- Mixes butane with air and burns it at a lighter's tip; it is also the live spark electrode.
- All on one axis, z from the handle's base.
- Insulator: bore ø2.9. Its upper face at z 243.5 is the floor of a ø5.7 cup that is open at z 248.5. Air reaches the burner only between z 231 and 236.3.
- Jet, from below: nose ø2.025 up to z 234.5; its flange bears on the insulator at z 231. Burner and jet together must clamp the insulator.
- Earth: a steel tab, 1.2 wide, its underside at z 251.6 and its tip 1.2 mm off the axis. Spark gap 2.5 mm.
- Gas: about 2 mg/s. Wind of 3 m/s must not lift the flame.
- Up to 300 °C.
- 2,000,000 a year.

Everything here is round but two cross holes, so it is turned from free-cutting brass, which conducts the spark and stands 300 °C.

The ø2.8 shank passes the insulator. A ø4 collar rests on the cup's floor, and the jet presses 0.025 mm tight into the ø2 bore until its flange meets the ceramic. The shank ends at z 231.3, 0.3 mm short of the flange, so the clamp closes on ceramic and not on brass.

A ø1.6 cross hole at z 235.3, just above the jet's tip, lets the gas stream draw air. The port is ø1.6. With about three quarters of its air the mixture leaves near 10 m/s, faster than it burns, so the flame would lift. A ø0.6 cross hole at z 245.3 therefore bleeds a slow pilot flame into the cup to hold it.

The rim ends at z 249.1, which gives the 2.5 mm gap to the tab.

CAD program (OpenSCAD, mm):

```openscad
// Burner. A mixing tube with one main port. A small cross hole bleeds a slow ring of flame into the insulator's cup, which anchors it

$fn = 96;

WAND_Z = [113.5, 230.5];
SLEEVE_T = 0.25;
SHROUD_T = 0.4;
SHROUD_Z = [WAND_Z[1] + SLEEVE_T, 252];
SPARK_GAP = 2.5;
BURNER_D = 4;
SHANK_D = 2.8;
MIXER_D = 2;
PORT_D = 1.6;
INTAKE_Z = 235.3;
INTAKE_D = 1.6;
PILOT_Z = 245.3;
PILOT_D = 0.6;
JET_SEAT = 231;
CUP_FLOOR = 243.5;
BURNER_FOOT = JET_SEAT + 0.3;
BURNER_TOP = SHROUD_Z[1] - SHROUD_T - SPARK_GAP;

r = BURNER_D / 2;
shank = SHANK_D / 2;
bore = MIXER_D / 2;
top = BURNER_TOP;

module part() {
    rotate_extrude()
        polygon([
            [bore, BURNER_FOOT], [shank - 0.15, BURNER_FOOT], [shank, BURNER_FOOT + 0.4],
            [shank, CUP_FLOOR], [r, CUP_FLOOR], [r, CUP_FLOOR + 1], [shank, CUP_FLOOR + 1],
            [shank, top], [PORT_D / 2, top], [PORT_D / 2, top - 0.9],
            [bore - 0.05, top - 1], [bore - 0.05, INTAKE_Z], [bore, INTAKE_Z]
        ]);
}

module cross_holes() {
    for (hole = [[INTAKE_Z, INTAKE_D], [PILOT_Z, PILOT_D]])
        translate([0, 0, hole[0]])
            rotate([90, 0, 0])
                cylinder(d = hole[1], h = 6, center = true);
}

difference() {
    part();
    cross_holes();
}
```
